- Closes a robot's data box and carries its plug-in connector; the joint must keep out dust and splashes (IP64).
- Datum: the box's middle, u along, v across.
- Box rim: 195 x 128 mm outside, corner radius 9, with a rubber gasket on it.
- Four M5 threads in the rim at u = ±87, v = ±54.
- Connector: flange 93 x 43 mm with its own gasket, on the lid's outside. Its insert, 57 x 31 mm, reaches 18 mm inward from the flange.
- Connector screws: four M4 at u = ±41.5, v = ±16, put in from outside.
- Load: plugging by hand and the pull of an 18 mm cable.
- 1,200 a year.

A flat plate is enough, because the box gives the depth. In 6061-T6 at 4.76 mm it takes the connector's M4 threads directly, with 4.76 / 0.7 = 6.8 turns. Thin sheet would need nuts inside the box, out of reach once the lid is on.

The outline repeats the rim, 195 x 128 mm with 9 mm corners, so the gasket is covered everywhere. Four 5.5 mm holes take the M5 screws.

The window is 65 x 35 mm. It clears the insert by 4 mm at each end and 2 mm at each side, and leaves the connector's gasket a land of at least 4 mm. Laser cutting makes the outline and window; the holes are then drilled and tapped in a jig, which keeps the two screw patterns true to each other.

CAD program (build123d, mm):

```python
"""Box lid."""

import math
from collections import defaultdict, namedtuple
from build123d import *

Z = Vector(0, 0, 1)
HERE = Location()
CUT = Mode.SUBTRACT
LEAD = 0.8  # lead-in chamfers
PITCH = {3: 0.5, 4: 0.7, 5: 0.8, 6: 1, 8: 1.25, 10: 1.5, 12: 1.75, 16: 2, 20: 2.5, 24: 3}
CLEAR = {3: 3.4, 4: 4.5, 5: 5.5, 6: 6.6, 8: 9, 10: 11, 12: 13.5, 16: 17.5, 24: 26}
COUNTERSINK = 11.2  # ISO 10642 M5
PORT_PITCH = 1.5
NOTCH_DEEP = 1.5
BOX_W = 128
BOX_H = 195
BOX_R = 9
LID_T = 4.76
LID_SCREWS = [(u, v) for u in (-87, 87) for v in (-54, 54)]
Inlet = namedtuple("Inlet", "length hood window screws gland cable")  # rectangular connectors
DATA_INLET = Inlet(93, 73, 65, 83, 38, 18)
HAN_WINDOW = 35
HAN_SCREWS = 32


def up(z):
    return Pos(0, 0, z)


def polar(r, angle):
    return r * math.cos(math.radians(angle)), r * math.sin(math.radians(angle))


def grid(at, spots):
    return [at * Pos(u, v) for u, v in spots]


def outline(points, at=HERE):
    """A closed sketch; a third number rounds that corner."""
    with BuildSketch() as sketch:
        with BuildLine():
            Polyline(*[p[:2] for p in points], close=True)
        make_face()
        for p in points:
            if len(p) > 2:
                fillet(sketch.vertices().sort_by_distance((*p[:2], 0))[0], p[2])
    return sketch.face().moved(at)


def oblong(w, h, r, at=HERE):
    with BuildSketch() as sketch:
        if w == h == 2 * r:
            Circle(r)
        elif h == 2 * r:
            SlotOverall(w, h)
        else:
            RectangleRounded(w, h, r)
    return sketch.face().moved(at)


def curved_bar(w, corner, middle, arc, reach, at=HERE):
    """A piece of a ring, about +x. Its ends are parallel to the radii at +-arc, and lie reach beyond them."""
    with BuildSketch() as bar:
        Circle(middle + w / 2)
        Circle(middle - w / 2, mode=CUT)
        add(outline([(0, 0), polar(4 * middle, -arc), (4 * middle, 0), polar(4 * middle, arc)], Pos(-reach / math.sin(math.radians(arc)), 0)), mode=Mode.INTERSECT)
        fillet([v for v in bar.vertices() if abs(v.Y) > 1], corner)
    return bar.face().moved(at)


def half_section(profile, at=HERE):
    """(diameter, z) corners, ready to be revolved."""
    return outline([(p[0] / 2, *p[1:]) for p in profile], at * Location(Plane.XZ))


def spin(profile, at=HERE, mode=Mode.ADD):
    revolve(half_section(profile, at), Axis(at.position, Plane(at).z_dir), mode=mode)


Drilled = namedtuple("Drilled", "at d depth kind above", defaults=("drill", 0))
Milled = namedtuple("Milled", "at w above band mouth h r", defaults=(0, 0, 0, 0))
Curved = namedtuple("Curved", "at bar above")
Notch = namedtuple("Notch", "at length")


def drilled(places, d, depth, kind="drill", above=0):
    return [Drilled(at, d, depth, kind, above) for at in places]


def tapped(places, m, depth, above=0):
    return drilled(places, m, depth, "tap", above)


def tap_pitch(m, kind="tap"):
    return PORT_PITCH if kind == "port" else PITCH[m]


def tap_drill(m, kind="tap"):
    return round(m - tap_pitch(m, kind) + 0.01, 1)


def pilot_hole(d, depth, kind):
    """Diameter and depth of what the drill makes before a tap or reamer follows."""
    if kind in ("tap", "port"):
        return tap_drill(d, kind), depth + 3 * tap_pitch(d, kind)
    return (round(2 * d - 1) / 2 if d > 13 else round(d - 0.2, 1), depth + 2 * (kind == "ream")) if kind in ("ream", "fit") else (d, depth)


def cutter(feature):
    """The room that a feature takes out of its piece."""
    with BuildPart() as room:
        if isinstance(feature, Milled):
            _, w, above, _, mouth, h, r = feature
            if h:
                extrude(oblong(w, h, r), above)
            else:
                spin([(0, 0), (w, 0), *([(w, mouth - LEAD), (w + 2 * LEAD, mouth), (w + 2 * LEAD, mouth + 0.01)] if mouth else [(w, above)]), (0, mouth + 0.01 if mouth else above)])
        elif isinstance(feature, Curved):
            extrude(curved_bar(*feature.bar), feature.above, dir=Z)
        elif isinstance(feature, Notch):
            extrude(outline([(0, -NOTCH_DEEP), (2 * NOTCH_DEEP, NOTCH_DEEP), (-2 * NOTCH_DEEP, NOTCH_DEEP)], Location(Plane.YZ)), feature.length / 2, both=True)
        else:
            _, d, depth, kind, above = feature
            core, end = pilot_hole(d, depth, kind)
            point = 0 if kind == "flat" else core / 2 / math.tan(math.radians(70))
            mouth = [(COUNTERSINK, above), (d, above - (COUNTERSINK - d) / 2)] if kind == "sink" else [(d, above)]
            spin([(0, above), *mouth, (d, -depth), *([(core, -depth), (core, -end)] if end != depth else []), (0, -end - point)])
    return room.part


def machine(features):
    """Cuts features of one size together, in the order listed."""
    sizes = defaultdict(list)
    for feature in features:
        sizes[type(feature)(None, *feature[1:])].append(feature.at)
    for feature, places in sizes.items():
        room = cutter(feature)
        add([room.moved(at) for at in places], mode=CUT)


def inlet_screws(inlet):
    return [(u * inlet.screws / 2, v * HAN_SCREWS / 2) for u in (-1, 1) for v in (-1, 1)]


def lid_holes(inlet):
    return tapped(grid(up(LID_T), inlet_screws(inlet)), 4, LID_T + 2) + drilled(grid(up(LID_T), LID_SCREWS), CLEAR[5], LID_T + 1)


def lid_blank(inlet):
    with BuildSketch() as blank:
        RectangleRounded(BOX_H, BOX_W, BOX_R)
        RectangleRounded(inlet.window, HAN_WINDOW, 3, mode=CUT)
    return blank.face()


inlet = DATA_INLET

with BuildPart() as lid:
    extrude(lid_blank(inlet), LID_T)
    machine(lid_holes(inlet))

result = lid.part
```
